- The large wheel of a planet pair in a microscope's fine focus. It passes the planet's turn on to a central gear.
- Central gear: 16 teeth, module 0.4, 20 degrees, acetal, 12.6 mm from the planet's axis.
- It must turn with the planet, whose end is a plain steel seat of 4.54 mm behind a 4.96 mm shoulder.
- Between the hub's face and the next gear there is 3.0 mm along the axis. A housing wall lies 10.8 mm from the planet's axis.
- The planet brings at most 59 N mm.
- Slow hand motion in grease, 5 to 40 °C.
- 2,000 a year.

The centre distance settles the tooth count: 2 x 12.6 / 0.4 = 63 teeth in the pair, less 16, leaves 47. The tips then lie at 9.8 mm radius, 1 mm inside the housing wall.

Width comes from the 3.0 mm gap. I take 2.6 mm, which leaves 0.2 mm on each side.

At a pitch radius of 9.4 mm, 59 N mm is 6.3 N on a tooth, or about 6.3 / (2.6 x 0.4 x 0.4) = 15 MPa. Strength is no issue, so the material is chosen for the fit and the cutting. Brass C360 is turned, reamed and hobbed easily, and it keeps a press fit for years.

The bore is 4.5 mm, 0.04 mm under the seat, and the wheel is pressed up to the shoulder. It is a plain disc without a boss, because the gap has no room for one.

CAD program (CadQuery, mm):

```python
"""Planet wheel."""

from math import acos, cos, pi, radians, sin, tan
import cadquery as cq

FINE_MODULE = 0.4
FINE_LARGE = 47


def gear(module, teeth):
    """Involute teeth at 20 degrees with 0.04 of backlash; the first lies on +X."""
    pitch = module * teeth / 2
    base, root, tip = pitch * cos(radians(20)), pitch - 1.25 * module, pitch + module

    def point(r, k, side):
        roll = acos(min(base / r, 1))
        angle = 2 * pi * k / teeth + side * ((pi * module / 4 - 0.02) / pitch + tan(radians(20)) - radians(20) - tan(roll) + roll)
        return r * cos(angle), r * sin(angle)

    radii = sorted({root, max(base, root), pitch, tip})
    return [point(r, k, side) for k in range(teeth) for side in (-1, 1) for r in radii[::-side]]


WHEEL_W = 2.6

wheel = (
    cq.Workplane("XY")
    .polyline(gear(FINE_MODULE, FINE_LARGE))
    .close()
    .circle(4.5 / 2)
    .extrude(WHEEL_W)
)

result = wheel
```
